We need a lid for an upright bin of small parts on a teaching bench. It keeps dust out and comes off by hand many times a day, so no screws, catches or hinge.

The bin is a tube, 105 mm outside and 99 mm inside, with a square upper edge. Its axis is your datum. A fixed column stands beside it, 53.5 mm from the axis, and is as high as 4 mm above the tube's edge. The lid must turn freely in any position next to it. Parts may be heaped to within 5 mm of the tube's edge.

The bench gets rolled over door sills, and the lid has to stay put. Expect it to be dropped on the floor now and then. 40 a year.

Weight and a spigot hold this lid, so it can be a plain turned piece of 6061, cut as a slice from bar. It weighs about 175 g, and a drop on the floor only marks it. Over a sill the mass is no help, as a heavy lid hops as high as a light one. The spigot keeps it in place as long as it hops less than 4 mm, which takes an upward jolt of under √(2 × 9.81 × 0.004) = 0.28 m/s, so the bench must be eased over sills and not run at them.

The plate is 105 mm across and 4 mm thick. An overhanging rim would be easier to lift, but the column leaves only 1 mm beyond the tube, so the lid is flush with the tube and is gripped by its 4 mm edge.

Below it a spigot of 98.4 mm goes into the 99 mm bore. The 0.6 mm of play lets it drop in without jamming. It is 4 mm deep, which stops the lid from sliding off and stays clear of the heaped parts. A 1 mm chamfer on the spigot finds the bore, and another on the top edge is kind to fingers. The lid is anodised.

CAD program (CadQuery, mm):

```python
"""Hopper lid."""

import cadquery as cq

EDGE = 0.3
HOPPER_D = 105
HOPPER_WALL = 3
HOPPER_LID = 4

spigot = HOPPER_D / 2 - HOPPER_WALL - 0.3

lid = (
    cq.Workplane("XY")
    .circle(HOPPER_D / 2)
    .extrude(HOPPER_LID)
    .faces(">Z")
    .chamfer(1)
    .faces("<Z")
    .chamfer(EDGE)
)
lid = lid.union(
    cq.Workplane("XY")
    .circle(spigot)
    .extrude(-HOPPER_LID)
    .faces("<Z")
    .chamfer(1)
)

result = lid
```
